Two taper bearings, 55 x 90 x 23, guide the rotating turret of a tool changer, and this part holds them in the housing wall. From the wall's outer face, the cups' backs lie 12 mm inside and 30 mm outside, facing each other; a 65 x 90 x 10 lip seal sits 38 to 48 mm inside, and a tail flange, with a spigot 89.8 mm across and 7 mm long and screws for four M5 threads on a 100 mm circle, closes the outer end at 61 mm. The wall has a 100 mm bore and four M8 threads on a 126 mm circle at 45°; the machine's mounting plane passes 55 mm from the axis and must not be crossed, a roller force of 5.4 kN acts 123 mm inside the wall, the bearings live in grease that must be renewable, and 300 are built a year.

The roller force overhangs the bearings. Their pressure centres lie about 19.5 mm out from the cups' backs, so 81 mm apart, and the first one carries up to about 5.4 x (91.5 + 81) / 81 = 11.5 kN. Both cups therefore seat on one solid land, 82 mm in bore and 42 mm long, between two 89.97 mm seats. The inner seat also holds the lip seal, and the outer one receives the tail flange's spigot.

A 99.97 mm spigot with an O-ring groove centres the carrier in the wall. The 14 mm flange is turned to 146 mm, then cut to a 110 mm square: the four M8 screws fit in its corners, and its sides stay level with the mounting plane. A grease nipple's M6 hole enters between the bearings, so fresh grease reaches both.

Cast iron bar, bought with a hole, turns quickly and is stiff enough at these wall thicknesses. At 300 a year this avoids a pattern.

CAD program (CadQuery, mm):

```python
"""Turret carrier. z = 0 is its inner end, 48 mm inside the wall's outer face; z points out of the wall, and -x points down."""

from math import cos, radians, sin
import cadquery as cq


def bolt_circle(d, count, start=0):
    return [(d / 2 * cos(a), d / 2 * sin(a)) for a in (radians(start + 360 * k / count) for k in range(count))]


def long(steps):
    """Turned pieces are lists of steps (diameter, length), from z = 0 up."""
    return sum(length for _, length in steps)


PITCH = {5: 0.8, 6: 1, 8: 1.25, 10: 1.5, 12: 1.75}
TAP_DEEP, DRILL_PAST = {5: 12, 6: 12, 8: 16, 10: 20, 12: 24}, 2  # the drill goes so many pitches deeper
CLEAR = {5: 5.5, 6: 6.6, 8: 9}  # ISO 273 holes
EDGE = 0.5
GROOVE_W = 2.8
GROOVE_DEEP = 1.55
CARRIER_FLANGE, CARRIER_SQUARE = 14, 110
TURRET_CARRIER = [(99, 16), (99.97, 32), (146, CARRIER_FLANGE), (109, 47)]
TURRET_CARRIER_BORE = [(89.97, 36), (82, 42), (89.97, 31)]
NIPPLE_AT, NIPPLE_SEAT, NIPPLE_DEEP = 70, (12, 2), 14  # on the carrier's underside, between its bearings
CARRIER_BOLTS, TAIL_BOLTS = bolt_circle(126, 4, 45), bolt_circle(100, 4, 45)


def outline(steps, bore=False, edge=EDGE):
    """Corners (r, z) of a stepped shaft or bore, its outside edges chamfered."""
    side, z, corners = -1 if bore else 1, 0, []
    for k, (d, length) in enumerate(steps):
        before, after = [n not in range(len(steps)) or side * (d - steps[n][0]) > 2.4 * edge for n in (k - 1, k + 1)]
        corners += [(d / 2 - side * edge, z), (d / 2, z + edge)] if before else [(d / 2, z)]
        z += length
        corners += [(d / 2, z - edge), (d / 2 - side * edge, z)] if after else [(d / 2, z)]
    return corners


def turned(steps, bore):
    corners = outline(steps) + outline(bore, bore=True)[::-1]
    return cq.Workplane("XZ").polyline(corners).close().revolve(360, (0, 0, 0), (0, 1, 0))


def groove(root, z, width, outer=200):
    return cq.Workplane("XY", origin=(0, 0, z)).circle(outer / 2).circle(root / 2).extrude(width / 2, both=True)


def ring_seat(steps, k):
    """Root diameter, height and width of the O-ring groove in the middle of a spigot."""
    return round(steps[k][0]) - 2 * GROOVE_DEEP, long(steps[:k]) + steps[k][1] / 2, GROOVE_W


def tapped(body, points, d):
    """Tapped holes down from the body's current workplane."""
    depth = TAP_DEEP[d]
    body = body.pushPoints(points).hole(d, depth)
    return body.pushPoints(points).hole(d - PITCH[d], depth + DRILL_PAST * PITCH[d])


ON_NIPPLE = cq.Plane(
    origin=(NIPPLE_SEAT[1] - TURRET_CARRIER[3][0] / 2, 0, NIPPLE_AT), xDir=(0, 0, 1), normal=(-1, 0, 0)
)

height = long(TURRET_CARRIER)
carrier = (
    turned(TURRET_CARRIER, TURRET_CARRIER_BORE)
    .cut(groove(*ring_seat(TURRET_CARRIER, 1)))
    .intersect(cq.Workplane("XY").box(CARRIER_SQUARE, CARRIER_SQUARE, height, centered=(True, True, False)))
    .copyWorkplane(cq.Workplane("XY", origin=(0, 0, height)))
    .pushPoints(CARRIER_BOLTS)
    .hole(CLEAR[8], height)
)
carrier = tapped(carrier, TAIL_BOLTS, 5)

# M6
carrier = carrier.cut(cq.Workplane(ON_NIPPLE).circle(6 / 2).extrude(-NIPPLE_DEEP))
carrier = carrier.cut(cq.Workplane(ON_NIPPLE).circle(NIPPLE_SEAT[0] / 2).extrude(NIPPLE_DEEP))

result = carrier
```
